Please design the first sheet of a servo motor's stator core. Its outline repeats through the whole 92 mm stack, so settle the magnetic section here. Sizes are from the motor axis.

- Inside turns an eight-pole rotor, 72 mm across, at 1,500 rpm (100 Hz). Keep at least 0.8 mm of gap.
- Twelve coils, one to a tooth, each of 36 turns of 1.12 mm wire. The winding needle needs a 3 mm lane down each slot, and a 0.5 mm liner covers the iron.
- Outside is an aluminium housing bored 121.8 mm. It is fitted hot and must still grip at 150 °C. A 4 mm pin at the top reaches in to 59 mm from the axis.
- The next sheet has twelve pegs, 2 mm across and 0.25 mm high, on a 50 mm radius at the tooth centres.
- On the outer face lies an insulator with six 2.1 mm pegs on a 57 mm radius, every 60°.

We need 10,000 a year.

The flux alternates at 100 Hz, so the sheet is 0.5 mm electrical steel. A progressive die stamps it and presses the pack together.

The 122 mm outside is 0.2 mm tight in the housing, which grips to about 160 °C. The 74 mm bore leaves 1 mm to the rotor. Teeth 10.5 mm wide leave about 70 mm² for each coil side beside the needle's lane, against 35 mm² of copper. The ring behind the slots is 5.5 mm, just over half a tooth, because each tooth's flux splits both ways. A 3 mm mouth lets the needle in.

The twelve peg places are pierced right through at 1.98 mm. The next sheet's pegs press into them, while this sheet has none of its own, so it parts from the pack before it and lies flat on the insulator.

Six 2.5 mm holes serve as die pilots and take the insulator's pegs with 0.4 mm of play. The pin's notch is 4.1 mm wide and 2.3 mm deep.

The part in CadQuery (millimetres):

```python
"""Stator end lamination."""

import math
import cadquery as cq

SHEET = 0.5
LOCK_D, LOCK_TIGHT, STATOR_LOCK_R = 2, 0.02, 50  # half-sheared pegs, by which the die presses the sheets into packs
STATOR_D, STATOR_ID, TEETH, TOOTH_W, SLOT_IN, SLOT_OUT, SLOT_MOUTH = 122, 74, 12, 10.5, 38.5, 55.5, 3
PEG_R = 57
PEG_D = 2.5
PEGS = 6
PIN_NOTCH = (4.1, 2.3)
LINER = 0.5
LINER_R = 0.3


def polar(r, angle):
    return r * math.cos(math.radians(angle)), r * math.sin(math.radians(angle))


def swung(p, angle):
    c, s = polar(1, angle)
    return p[0] * c - p[1] * s, p[0] * s + p[1] * c


def slot_room(radius):
    """The room between two teeth, about +x: shut across the mouth, with a round floor."""
    flank = TOOTH_W / 2
    neck, root = (swung((x, flank), -180 / TEETH) for x in (SLOT_IN, math.sqrt(SLOT_OUT**2 - flank**2)))
    return (
        cq.Workplane("XY")
        .moveTo(*root)
        .lineTo(*neck)
        .lineTo(SLOT_IN / math.cos(math.pi / TEETH), 0)
        .lineTo(neck[0], -neck[1])
        .lineTo(root[0], -root[1])
        .threePointArc((SLOT_OUT, 0), root)
        .close()
        .extrude(SHEET)
        .edges("|Z")
        .filter(lambda e: abs(e.Center().y) > SLOT_MOUTH / 2)
        .fillet(radius)
    )


def slot():
    x0, x1 = STATOR_ID / 2 - 1, SLOT_IN + 3
    mouth = cq.Workplane("XY").center((x0 + x1) / 2, 0).rect(x1 - x0, SLOT_MOUTH).extrude(SHEET)
    return slot_room(LINER_R + LINER).union(mouth)


def pin_notch():
    wide, deep = PIN_NOTCH
    return (
        cq.Workplane("XY")
        .center(0, STATOR_D / 2)
        .rect(wide, 2 * deep)
        .extrude(SHEET)
        .edges("|Z")
        .fillet(LINER_R)
    )


# The first of a pack is pierced at the locks, which parts it from the pack before.
sheet = (
    cq.Workplane("XY")
    .circle(STATOR_D / 2)
    .circle(STATOR_ID / 2)
    .polarArray(PEG_R, 0, 360, PEGS)
    .circle(PEG_D / 2)
    .polarArray(STATOR_LOCK_R, 0, 360, TEETH)
    .circle((LOCK_D - LOCK_TIGHT) / 2)
    .extrude(SHEET)
)

gap = slot()
for k in range(TEETH):
    sheet = sheet.cut(gap.rotate((0, 0, 0), (0, 0, 1), 360 / TEETH * (k + 0.5)))

result = sheet.cut(pin_notch())
```
